Turns the brushes on both sides of a duct robot's gear head.

- Datum: the head's middle plane; distances run outward along the axis.
- Two 6001 bearings (12 mm bore) from 17 to 25 mm on each side; lip seals for a 12 mm shaft from 27 to 34.
- A bevel wheel, on one side only, from 7 to 17 mm: bore 12 mm, keyway 4 mm. It must be located axially.
- Brushes on each side fill 38 to 156 mm. Bore 10 mm with a flat, 9 mm across. An end disc with a hole for an M5 countersunk screw keeps them on.
- 1.2 N m, 2.4 at peak, 500 rpm, both ways.
- Someone may lean on one end with 60 N.
- Brushes are changed often; bearings and seals are replaced over the shaft's ends without damage.

The 60 N at one end sets the strength. At the start of the brush seat, 38 mm out, the moment is 60 x 118 = 7.1 N m. A 10 mm section with its flat has about 86 mm³, which gives 83 MPa, reversing at every turn. Steel C45 bears that well.

The shaft is 312.6 mm long. It is 12 mm for wheel, bearings and seals, and 10 mm with a 9 mm flat for the brushes. Bearings and seals so pass over the flats without touching them. A 3 mm ramp from 10 to 12 lifts the seal's lip gently onto its seat.

A 15 mm collar locates the wheel at 7 mm on one side and stops 0.15 mm short of the bearing on the other. The 4 mm keyway lies under the wheel alone.

Both ends are tapped M5 first, and their centres then carry the tailstock while this slender part is turned. In a plain tapped hole the tailstock would run on the first turn of the thread. Each mouth therefore gets a 60° countersink, 6.5 mm wide, before turning; the end disc still sits on the face around it. Flats and keyway are milled last.

CAD program (CadQuery, mm):

```python
"""Brush shaft. The bevel wheel's seat lies toward +z; keyway and flats face +x."""

import math
import cadquery as cq

LEAD_IN = 0.5  # chamfer of bores and shaft ends
END_PLAY = 0.3  # left along a shaft or pin for the tolerances of what is stacked on it
PITCH = {2: 0.4, 3: 0.5, 4: 0.7, 5: 0.8, 6: 1}
TAP_DRILL = {2: 1.6, 3: 2.5, 4: 3.3, 5: 4.2, 6: 5}
AXLE_D = 12
KEY_W = 4
KEY_SEAT = 2.5
THREAD = {3: 8.5, 4: 10, 5: 12, 6: 13}  # usual depth of a blind thread
SIDES = (-1, 1)  # near, far
HEAD_BEARING_Y = 17
WHEEL_Y = 7
WHEEL_KEY_L = 8
SHAFT_COLLAR_D, BRUSH_SEAT_D, SHAFT_FLAT, SHAFT_RAMP = 15, 10, 9, 3  # bearings and seals pass freely over the brushes' seats, and ride up the ramps
CORE_Y = 38
DISC_Y = 156
SHAFT_END = DISC_Y + END_PLAY
CENTRE_D = 6.5  # 60° countersink at the mouth of each end's thread, for the tailstock


def tapped(d, depth):
    """A blind thread, drilled three pitches deeper."""
    drill, bottom = TAP_DRILL[d], depth + 3 * PITCH[d]
    return (
        cq.Workplane("XZ")
        .polyline([(0, 0), (d / 2, 0), (d / 2, -depth), (drill / 2, -depth), (drill / 2, -bottom), (0, -bottom - 0.3 * drill)])
        .close()
        .revolve(360, (0, 0, 0), (0, 1, 0))
    )


half, shoulder, journal = SHAFT_END, HEAD_BEARING_Y - END_PLAY / 2, CORE_Y - SHAFT_RAMP
seat_r, axle_r, collar_r = BRUSH_SEAT_D / 2, AXLE_D / 2, SHAFT_COLLAR_D / 2

shaft = (
    cq.Workplane("XZ")
    .polyline([
        (0, -half),
        (seat_r - LEAD_IN, -half),
        (seat_r, -half + LEAD_IN),
        (seat_r, -CORE_Y),
        (axle_r, -journal),
        (axle_r, -shoulder),
        (collar_r - LEAD_IN, -shoulder),
        (collar_r, -shoulder + LEAD_IN),
        (collar_r, WHEEL_Y - LEAD_IN),
        (collar_r - LEAD_IN, WHEEL_Y),
        (axle_r, WHEEL_Y),
        (axle_r, journal),
        (seat_r, CORE_Y),
        (seat_r, half - LEAD_IN),
        (seat_r - LEAD_IN, half),
        (0, half),
    ])
    .close()
    .revolve(360, (0, 0, 0), (0, 1, 0))
)

# threaded centre in each end
countersink = (
    cq.Workplane("XZ")
    .polyline([(0, 0), (CENTRE_D / 2, 0), (0, -CENTRE_D / 2 / math.tan(math.radians(30)))])
    .close()
    .revolve(360, (0, 0, 0), (0, 1, 0))
)
centre = tapped(5, THREAD[5]).union(countersink).translate((0, 0, half))
shaft = shaft.cut(centre).cut(centre.mirror("XY"))

# flats of the brushes' seats
for side in SIDES:
    flat = cq.Workplane("XY").box(AXLE_D, AXLE_D, half - CORE_Y, centered=(False, True, True))
    shaft = shaft.cut(flat.translate((SHAFT_FLAT - BRUSH_SEAT_D / 2, 0, side * (CORE_Y + half) / 2)))

# keyway of the bevel wheel
keyway = (
    cq.Workplane("YZ")
    .workplane(offset=AXLE_D / 2 - KEY_SEAT)
    .center(0, (WHEEL_Y + HEAD_BEARING_Y) / 2)
    .slot2D(WHEEL_KEY_L + 0.2, KEY_W, 90)
    .extrude(KEY_W)
)
shaft = shaft.cut(keyway)

result = shaft
```
